- Floor of the electronics bay in a drone's nose. Datum: the aircraft's centre, y forward; its top meets the frame's underside.
- Frame screws M4: (±100, 195), (±162.5, 355). Rails: inner faces x ±145. Front cross member: y 183 to 207.
- Legs, 42 mm across, leave the rails at (±162.5, 308) and lean 21° from upright, outward and forward.
- The nose cover's edge: half width 184 to y 376, 118 at y 443, 52 at y 448.
- M4 for radar (±34, 436), camera (±7, 412), radar altimeter (±34, 300) and hose manifolds (±60, 221 and 259).
- Circuit board above: M3 at (±89, 284 and 332), (±11, 295 and 321).
- Grommets: 28 mm at (0, 240), 10 at (34, 412), 14 at (±110, 224 and 256).
- Three boxes stick on at y 376.
- Spray from below; 400 a year.

Everything in the bay stands on one level, so the floor can be a flat sheet with no bends. I cut it by laser from 2.5 mm 5052-H32, which resists corrosion and costs no tooling at 400 a year.

The outline follows the neighbours. At the rear it laps 5 mm under each rail and under the full depth of the cross member, which closes the bay against spray there. Beside the legs it steps in to 138.5 mm from the centre, about 2 mm clear of them, and in front of them it widens to follow the nose cover, about 1 mm beyond its straight sides and 3 mm beyond its slanting corners. By itself, the step beside the legs would leave the bay open to spray: at each leg a slot 37 mm long and up to 6.5 mm wide lies between the sheet and the rail's inner face, and the leg fills only part of it. So a seal closes the slot at each leg: a self-adhesive strip of closed-cell foam, 16 mm wide and 10 high, on the sheet's top from y 285 to 331, pressed 2 mm against the rail's inner face. It sticks to the last 7.5 mm of sheet, bridges the 6.5 mm to the rail, and runs 4 mm past each end of the slot. The strips are bought and fitted, as the standoffs are; the model below is the bare sheet. Corners are rounded to 6 mm, and the outline's edges are broken by 0.4 mm, because hands reach round them in service.

Screws for the modules get 4.5 mm clearance holes. The circuit board stands on eight pressed-in standoffs. Their 4.2 mm seats are drilled after cutting, since a press fit wants a truer hole than the laser leaves. The sheet is anodised after that, and the two foam strips go on last.

The part in build123d (millimetres):

```python
"""Deck."""

from collections import namedtuple
from build123d import *

RAIL_W = 35
RAIL_OUT = 180
RAIL_IN, RAIL_X = RAIL_OUT - RAIL_W, RAIL_OUT - RAIL_W / 2
WAY_D = 28
NOSE_WAYS = (224, 256)
DECK_T, DECK_EDGE, DECK_Y, DECK_SCREWS = 2.5, 0.4, 183, ((100, 195), (RAIL_X, 355))
LEG_Y = 308
COVER_WALL = 2.5
COVER_HALF = RAIL_OUT + COVER_WALL + 1.3
NOSE_Y = 186
NOSE_L = 264
HUB_Y = 308
HUB_BOARD_SCREWS = [(s * x, t * y) for x, y in ((89, 24), (11, 13)) for s in (-1, 1) for t in (-1, 1)]
SPLITTER_AT = (60, 240)
SPLITTER_SCREW = 19
RISER_X = 110
DROP_AT = (0, 240)
GROMMETS = (WAY_D, 10, 14)
TERRAIN_Y = 300
TERRAIN_SCREW = 34
RADAR_Y = 436
RADAR_SCREW = 34
CAMERA_Y = 412
STRAP_SCREW = 7
CAMERA_WAY = (34, 412)
PITCH = {2.5: 0.45, 3: 0.5, 4: 0.7, 5: 0.8, 6: 1, 8: 1.25, 20: 1}
CLEAR = {2.5: 2.9, 3: 3.4, 4: 4.5, 5: 5.5, 6: 6.6, 8: 9}
Z = Vector(0, 0, 1)
BOTH = (1, -1)
Drilled = namedtuple("Drilled", "at along d depth thread blind sink ream", defaults=(False, False, 0, False))


def plain(at, along, d, depth, **more):
    return Drilled(Vector(at), Vector(along).normalized(), d, depth, **more)


def drill(holes):
    """Cuts holes in the part in hand. A blind thread has three pitches of core hole below it."""
    cutters = []
    for h in holes:
        plane = Plane(origin=h.at, z_dir=h.along)
        cutters.append(Solid.make_cylinder(h.d / 2, h.depth, plane))
        if h.blind:
            cutters.append(Solid.make_cylinder(round(h.d - PITCH[h.d], 1) / 2, h.depth + 3 * PITCH[h.d], plane))
        if h.sink:
            cutters.append(Solid.make_cone(h.sink / 2, 0, h.sink / 2, plane))
    add(cutters, mode=Mode.SUBTRACT)


def outline(points, plane=Plane.XY, radius=0):
    with BuildSketch(plane) as sketch:
        with BuildLine():
            Polyline(*points, close=True)
        make_face()
        if radius:
            fillet(sketch.vertices(), radius)
    return Sketch([f if f.normal_at().dot(plane.z_dir) > 0 else -f for f in sketch.sketch.faces()])


CORNERS = ((1, 1), (-1, 1), (-1, -1), (1, -1))
RISERS = [(s * RISER_X, y) for s in BOTH for y in NOSE_WAYS]
DECK_HOLES = [plain((s * x, y, 0), -Z, CLEAR[4], DECK_T) for s in BOTH for x, y in (*DECK_SCREWS, (RADAR_SCREW, RADAR_Y), (STRAP_SCREW, CAMERA_Y), (TERRAIN_SCREW, TERRAIN_Y))]
DECK_HOLES += [plain((s * SPLITTER_AT[0], SPLITTER_AT[1] + j * SPLITTER_SCREW, 0), -Z, CLEAR[4], DECK_T) for s, j in CORNERS]
DECK_HOLES += [plain((*at, 0), -Z, d, DECK_T) for spots, d in zip(([DROP_AT], [CAMERA_WAY], RISERS), GROMMETS) for at in spots]
DECK_DRILLED = [plain((x, HUB_Y + y, 0), -Z, 4.2, DECK_T) for x, y in HUB_BOARD_SCREWS]
NOSE_PLAN = ((COVER_HALF, 190), (118, 257), (52, NOSE_L - 2))


def deck_outline():
    """It laps under the rails except beside the leg sockets, which it clears, and is about as wide as the nose cover in front of them."""
    half = [(RAIL_IN + 5, DECK_Y), (RAIL_IN + 5, LEG_Y - 24), (RAIL_X - 24, LEG_Y - 12), (RAIL_X - 24, LEG_Y + 12), (RAIL_X - 6, LEG_Y + 30), (COVER_HALF + 1, LEG_Y + 30),
            *((x + 1, NOSE_Y + y + 3) for x, y in NOSE_PLAN)]
    return outline(half + [(-x, y) for x, y in half[::-1]], radius=6)


with BuildPart() as deck:  # 5052 sheet; its standoffs, and the foam seals beside the legs, are fitted afterwards
    extrude(deck_outline(), -DECK_T)
    chamfer(deck.faces().filter_by(Plane.XY).edges(), DECK_EDGE)
    drill(DECK_HOLES + DECK_DRILLED)

result = deck.part
```
